Please draw the right-hand upright of a robot arm's turret, which carries the shoulder servo. Datum: waist axis x = 0, bench z = 0, x forward.

- It stands on a turning ring at z = 27.5, from 19 to 28.5 mm each side. Between, a bearing rises to z = 33 and a fixed hub, 12.3 mm to each side, to z = 34.5.
- Two clamps, 3 mm thick with undersides at z = 33, hold it down at x = ±24.5 to ±28.5.
- A 4 mm servo mount enters at z = 39.5, at x = 12 to 17 and behind x = -23.
- Shoulder servo, from the inner side: axis at (35, 80), case 40.4 high and 20 wide, centred 10.1 below the axis. Ear holes, 4.5 mm: x = 30 and 40, z = 94.65 and 45.15.
- M3 standoffs stand outside at the lower ear holes and at (12, 58).
- M3 tie bolts: (±17.8, 35.8).

Stall torque 2.38 N m. Indoors; 2,000 a year.

At stall the servo's ears load the plate with 2.38 / 0.0495 = 48 N, so threads and stiffness set the thickness. I use 4 mm 6061-T6, laser-cut flat, then drilled and tapped in a jig.

The upper ears screw into M4 threads, 5.7 turns long. The lower ear holes are 3.4 mm clearance, because those screws run right through and also hold the standoffs outside. The third standoff's stud has its own M3 thread. The servo's window leaves 0.25 mm on each side and is open to the front at its lower corner.

Two feet stand on the ring. Between them the edge rises to z = 33.3, just clear of the bearing, and arches to z = 35.5 over the hub, 1 mm above it.

The clamps' slots have their floors at exactly z = 33, so the tabs press the feet down. The slots are 0.3 mm higher than what enters them, and 0.3 mm longer. The rear one is open to the edge, so the mount slides in. The tie bolts pass through 3.2 mm holes.

The part in CadQuery (millimetres):

```python
"""Shoulder plate, drawn flat: x points forward from the waist axis, y is the height above the bench, and z runs outward from the inner face."""

import cadquery as cq

SHOULDER_X, SHOULDER_Z = 35, 80
PLATE = 3
THICK = 4
M2, M2_5, M3, M4 = 2, 2.5, 3, 4
CLEAR = {M2: 2.4, M2_5: 2.9, M3: 3.4, M4: 4.5}
AXLE_HOLE = {M3: 3.2, M4: 4.1}
SPARE_HOLE = 3.2
TAB_PLAY = 0.3
SERVO_L, SERVO_W, SERVO_AXIS = 40.4, 20, 10.1
SERVO_MID = SERVO_AXIS - SERVO_L / 2
SERVO_EAR_T = 2.5
SERVO_HOLE_X = 49.5
SERVO_HOLE_Y = 10
SERVO_PLAY, RIB_NOTCH = 0.5, (4, 3)
HORN_FACE = 19.5
SERVO_HOLES = [(SERVO_MID + i * SERVO_HOLE_X / 2, j * SERVO_HOLE_Y / 2) for i in (1, -1) for j in (1, -1)]
B6806 = (30, 33.6, 38.4, 42, 7, 0, 0)
DECK_Z = 20
WAIST_SPACER = 6
RACE_Z = DECK_Z + WAIST_SPACER
RACE_TOP = RACE_Z + B6806[4]
RACE_SEAT_DEPTH = 1.5
RACE_RING_TOP = RACE_Z + RACE_SEAT_DEPTH
HUB_FLOOR = 2.5
HUB_GAP = 0.3
WAIST_PILOT = 2.3
WAIST_HUB_Z = RACE_Z + HUB_GAP - WAIST_PILOT
WAIST_HORN_Z = WAIST_HUB_Z + HUB_FLOOR
WAIST_SERVO_Z = WAIST_HORN_Z + HORN_FACE
MOUNT_Z = WAIST_SERVO_Z - SERVO_EAR_T - THICK
CLAMP_TAB = (24.5, 28.5)
MOUNT_TAB = (12, 17)
MOUNT_FINGER_X = -23
MOUNT_X = (-39, 19)
TURRET_REAR, TURRET_FOOT = -27, 31
TIE_BOLTS = [(-17.8, 35.8), (17.8, 35.8)]  # drawn tight after the clamps' screws
CHEEK_POST = (-23, -22)
PLATE_HOLES = {SPARE_HOLE: [(49.5, 69), (49.5, 61)]}


def both_sides(half):
    """The corners of one half, followed by their mirror image in x = 0."""
    return [*half, *[(-x, y) for x, y in reversed(half)]]


def servo_window(notch=RIB_NOTCH):
    """The cut-out for a standard servo (40 x 20 case), with notches for the ribs on its ears."""
    middle = cq.Workplane("XY", origin=(SHOULDER_X, SHOULDER_Z + SERVO_MID, 0))
    case = middle.rect(SERVO_W + SERVO_PLAY, SERVO_L + SERVO_PLAY).extrude(THICK)
    ribs = middle.rect(notch[1], SERVO_L + 2 * notch[0]).extrude(THICK).edges("|Z").fillet(1)
    return case.union(ribs)


def tab_slot(span, z, thickness):
    """The tab lies on the slot's floor."""
    height = thickness + TAB_PLAY
    return (
        cq.Workplane("XY")
        .moveTo((span[0] + span[1]) / 2, z + height / 2)
        .rect(span[1] - span[0] + TAB_PLAY, height)
        .extrude(THICK)
    )


CLAMP_SLOTS = [CLAMP_TAB, (-CLAMP_TAB[1], -CLAMP_TAB[0])]


def turret_foot(arch):
    """A turret plate stands on the race ring's ears; it clears the bearing, and arches over the hub that far to each side."""
    over = RACE_TOP + HUB_GAP
    return both_sides([(-TURRET_FOOT, RACE_RING_TOP), (-19, RACE_RING_TOP), (-19, over), (-arch, over), (1.5 - arch, 35.5)])


# the servo's long side stands upright
ears = [(SHOULDER_X - y, SHOULDER_Z + x) for x, y in SERVO_HOLES]

plate = (
    cq.Workplane("XY")
    .polyline([*turret_foot(15), (34, 34.5), (44, 34.5), (44, 56), (53, 56), (53, 83.5), (44, 99), (26, 99), (13, 80), (5, 55),
               (TURRET_REAR, 55), (TURRET_REAR, 38.5), (-TURRET_FOOT, 38.5)])
    .close()
    .extrude(THICK)
)
# the corners at y = 56 are not rounded like the rest
plate = plate.edges("|Z").filter(lambda e: abs(e.Center().y - 56) > 0.1).fillet(1)
plate = plate.edges("|Z").edges(cq.selectors.NearestToPointSelector((53, 56, THICK / 2))).fillet(2)

plate = plate.cut(servo_window())
for span in CLAMP_SLOTS:
    plate = plate.cut(tab_slot(span, RACE_TOP, PLATE))
for span in (MOUNT_TAB, (MOUNT_X[0], MOUNT_FINGER_X)):
    plate = plate.cut(tab_slot(span, MOUNT_Z, THICK))

for diameter, places in [
    (M4, ears[:2]),
    (CLEAR[M3], ears[2:]),
    (AXLE_HOLE[M3], TIE_BOLTS),
    (M3, [(SHOULDER_X + CHEEK_POST[0], SHOULDER_Z + CHEEK_POST[1])]),
    *PLATE_HOLES.items(),
]:
    drills = cq.Workplane("XY").pushPoints(places).circle(diameter / 2).extrude(THICK)
    plate = plate.cut(drills)

result = plate
```
